A swimmer stops an underwater drone by pulling this part off it: that takes a magnet away from a sealed switch. The datum is the centre line of the T-rail that it rides on, at the rail's foot, with x toward the switch.

- T-rail: crosswise to x, 20 mm long, with a 6 mm neck, a 12 mm head and 6 mm height, half of it neck.
- Detent: a 5 mm sprung ball at x = 19.3, 4 mm above the foot. It comes out 1.6 mm with 6 to 12 N, and alone holds the part.
- Switch: behind a wall whose face is at x = 22, 13 mm above the foot.
- Magnet: 10 mm across, 5 mm thick, facing the switch and sealed from the sea.
- It comes off to either side, by a gloved swipe or a tug at a 2.5 mm cord, with at most 25 N.
- Sand and salt water.
- Ten a year.

Coming off to either side means a slot that is open at both ends. It fits the T-rail with 0.5 mm of play across and as much up and down, so that fine sand doesn't jam it. That takes lips of 2.5 mm under the rail's head: 2.75 mm would leave only 0.25 mm, which the scatter of two sintered pieces can use up. The only hold is a shallow dimple for the ball, a 140° cone with a 4.7 mm mouth and its flank at 20° to the face. With a friction of 0.2, a 45° flank would turn the ball's 6 to 12 N into roughly 9 to 18 N sideways. But the cord pulls 13.5 mm to one side of the rail's centre line and the ball holds 18 mm to the other, so the key twists and rubs on its 20 mm rail. That would make 17 to 34 N at the cord, and 25 to 49 N for a swipe at the middle of a tab 28 mm high, which tips the key as well: up to 24 N over the 25 N limit. Nylon on nylon can also rub at 0.25, and so high a tab would then nearly jam the key. Hence the flat flank, and a tab only 12 mm high, so that a swipe tips the key less. Even at 0.25 the ball then holds with only 4.1 to 8.1 N sideways, the cord takes 9 to 18 N and a swipe at the middle of the tab 10 to 21 N. The upper figures come from F = 8.1 + 0.25 x (13.5 F + 18 x 8.1) / 10 for the cord, and from the same sum with 17.5 F for the swipe, which acts 14 mm to the side and 3.5 mm above the underside of the rail's head. With no friction at all the ball would still hold the key with 2 N, ten times its weight. The glove also has the block's side, 24 mm high, to push on: at its middle that takes 7 to 13 N. I would still measure both wet, and with sand in the slot.

The body is a block 30 x 26 x 24 mm with rounded top edges. The magnet's pocket is 6 mm deep for a 5 mm magnet, and the last millimetre is filled with epoxy against the sea. Sintered PA12 lets water seep in under pressure, so the magnet is bedded in epoxy at its back and sides too.

On the far side stands a tab 4 mm thick and 12 mm high for a gloved hand. The cord's 3 mm eye is low on it, 5 mm above the rail's foot, so a tug pulls level with the rail and doesn't tip the key. Sintered PA12 makes slot, tab and pockets in one go and doesn't rust.

The part in FreeCAD (millimetres):

```python
"""Magnet key. The origin is the middle of the block's underside, 4 mm from the brief's datum toward the switch."""

import FreeCAD as App
import Part
from FreeCAD import Vector

PRINT_PLAY = 0.5  # across a slip fit in sintered nylon
EDGE = 0.5
SWITCH_W = 26
SWITCH_SOLE = 8
REED_Z = 21
KEY_L = 30
KEY_H = 24
MAGNET_SUNK = 1  # the magnet lies under epoxy
KEY_RAIL_X, KEY_RAIL_NECK, KEY_RAIL_HEAD, KEY_RAIL_H = -4, 6, 12, 6  # the key rides on a T-rail, and a tug or a swipe takes it off to either side
KEY_EYE_AT, KEY_EYE_D, KEY_TAB_L, KEY_TAB_H, KEY_TAB_T = (-17.5, 5), 3, 6, 12, 4  # the pull cord leaves low on the tab, level with the rail
DETENT_Z = 12
DIMPLE_D, DIMPLE_DEEP = 4.7, 0.855  # a 140 degree cone, flat enough to let the ball go within 25 N


def half_section(points, y):
    corners = [Vector(x, y, z) for x, z in points]
    return Part.Face(Part.makePolygon(corners + corners[:1]))


def key_rail(x, z, play=0):
    neck, head, middle, top = (KEY_RAIL_NECK + play) / 2, (KEY_RAIL_HEAD + play) / 2, KEY_RAIL_H / 2 - play, KEY_RAIL_H + play
    half = [(neck, 0), (neck, middle), (head, middle), (head, top)]
    points = [(x + u, z + v) for u, v in half] + [(x - u, z + v) for u, v in half[::-1]]
    return half_section(points, -SWITCH_W).extrude(Vector(0, 2 * SWITCH_W, 0))


key = Part.makeBox(KEY_L, SWITCH_W, KEY_H, Vector(-KEY_L / 2, -SWITCH_W / 2, 0))
key = key.makeFillet(3, [e for e in key.Edges if e.CenterOfMass.z > 1])
key = key.cut(key_rail(KEY_RAIL_X, 0, PRINT_PLAY))

magnet = Part.makeCylinder((10 + PRINT_PLAY) / 2, 5 + MAGNET_SUNK, Vector(KEY_L / 2, 0, REED_Z - SWITCH_SOLE), Vector(-1, 0, 0))
key = key.cut(magnet)
dimple = Part.makeCone(DIMPLE_D / 2, 0, DIMPLE_DEEP, Vector(KEY_L / 2, 0, DETENT_Z - SWITCH_SOLE), Vector(-1, 0, 0))
key = key.cut(dimple)

tab = Part.makeBox(KEY_TAB_L + 2, KEY_TAB_T, KEY_TAB_H, Vector(-KEY_L / 2 - KEY_TAB_L, -KEY_TAB_T / 2, EDGE))
tab = tab.makeFillet(2.5, [e for e in tab.Edges if abs(e.CenterOfMass.y) < 0.01])
eye = Part.makeCylinder(KEY_EYE_D / 2, 2 * KEY_TAB_T, Vector(KEY_EYE_AT[0], -KEY_TAB_T, KEY_EYE_AT[1]), Vector(0, 1, 0))
key = key.fuse(tab.cut(eye)).removeSplitter()

result = key
Part.show(result)
```
